To find the zero of a robot's main axis, a fitter lets a sprung pin drop from the turning column into a small V-notch on the fixed base. This part holds the notch up to the pin.

- It stands on a milled pad, 28 mm across, with an M12 stud that rises 20 mm.
- The notch is a hardened plug, 9 mm across and 10 mm long, pressed in so that 2 mm stand proud. Its seat is 341 mm above the pad.
- The V must point at the robot's axis, whichever way the part ends up when tight.
- A sheet cover passes 16 mm from the stud's axis on one side, and a moving cable loop 31 mm on the other.
- The pin pushes sideways with up to 10 N; the notch should give less than 0.1 mm.
- 400 a year.

Hexagon bar brings its own spanner flats, so I saw it to 341 mm and only work the two ends. S235 is enough, as stiffness decides here and not strength.

At 22.225 mm across flats the corners reach 12.8 mm from the axis. That clears the cover by 3 mm and stays on the 28 mm pad. As a cantilever it gives 10 × 341³ / (3 × 210,000 × 14,660) = 0.04 mm under the pin, less than half of what is allowed.

The foot is tapped M12, 23 mm deep, so the stud's 20 mm never touch bottom and the end face seats on the pad.

The top has a plain reamed hole, 9 mm across and 8 mm deep, with nothing to clock the plug. The post is tightened first and the notch is pressed in afterwards, with its V turned to the axis.

The part in build123d (millimetres):

```python
"""Notch post. It holds A1's notch up under the turntable."""

from collections import namedtuple
from math import radians, sin, tan
from build123d import *

PITCH = {3: 0.5, 4: 0.7, 5: 0.8, 6: 1, 8: 1.25, 10: 1.5, 12: 1.75, 16: 2, 20: 2.5, 24: 3}
UP = (0, 0, 1)
DOWN = (0, 0, -1)
Bore = namedtuple("Bore", "at way d depth kind through pitch", defaults=("plain", False, None))
DECK_PAD_TOP = 176
NOTCH, NOTCH_PROUD, NOTCH_GAP = (9, 10, 2), 2, 1  # diameter, length and depth of the V
GAUGE_REACH = 76
NOTCH_POST = 22.225
POST_STUD = (12, 40)
PLATE_Z = 574
PLATE_T = 22


def rounded(points):
    """A face from corners (u, v) or (u, v, radius)."""
    edges, ends = [], []
    for before, corner, after in zip(points[-1:] + points[:-1], points, points[1:] + points[:1]):
        p = Vector(*corner[:2])
        a, b = (Vector(*before[:2]) - p).normalized(), (Vector(*after[:2]) - p).normalized()
        half, r = radians(a.get_angle(b)) / 2, corner[2] if len(corner) > 2 else 0
        ends.append((p + a * (r / tan(half)), p + b * (r / tan(half))))
        if r:
            edges.append(Edge.make_three_point_arc(ends[-1][0], p + (a + b).normalized() * (r / sin(half) - r), ends[-1][1]))
    edges += [Edge.make_line(a[1], b[0]) for a, b in zip(ends, ends[1:] + ends[:1]) if (a[1] - b[0]).length > 1e-6]
    return Face(Wire(edges))


def section(profile):
    """The sketch of a turned piece, from corners (radius, z)."""
    return Plane.XZ * rounded(profile)


def spun(profile, centre=(0, 0)):
    """A profile of (radius, z) turned about an upright axis."""
    return Pos(*centre) * Solid.revolve(section(profile), 360, Axis.Z)


def cutters(bores):
    """The room that drills, reamers and taps take; a tapped hole is drilled four pitches deeper."""
    out = []
    for b in bores:
        r, profile = b.d / 2, [(0, -0.5), (b.d / 2, -0.5), (b.d / 2, b.depth)]
        if b.kind in ("tap", "ream") and not b.through:
            r, deeper = (tap_drill(b) / 2, 4 * (b.pitch or PITCH[b.d])) if b.kind == "tap" else (r - 0.15, 0.5)
            profile += [(r, b.depth), (r, b.depth + deeper)]
        profile.append((0, profile[-1][1] + (0 if b.through or b.kind == "flat" else 0.6 * r)))
        out.append(Plane(b.at, z_dir=b.way).location * spun(profile))
    return out


def tap_drill(b):
    return round(b.d - (b.pitch or PITCH[b.d]) + 0.01, 1)


def notch_bore(at, way):
    return Bore(at, way, NOTCH[0], NOTCH[1] - NOTCH_PROUD, "ream")


NOTCH_POST_L = PLATE_Z + PLATE_T - GAUGE_REACH - NOTCH_GAP - NOTCH_PROUD - DECK_PAD_TOP


def notch_post_bores():
    return [Bore((0, 0, 0), UP, POST_STUD[0], POST_STUD[1] / 2 + 3, "tap"), notch_bore((0, 0, NOTCH_POST_L), DOWN)]


with BuildPart() as post:
    with BuildSketch():
        RegularPolygon(NOTCH_POST / 2, 6, major_radius=False)
    extrude(amount=NOTCH_POST_L)
    add(cutters(notch_post_bores()), mode=Mode.SUBTRACT)

result = post.part
```
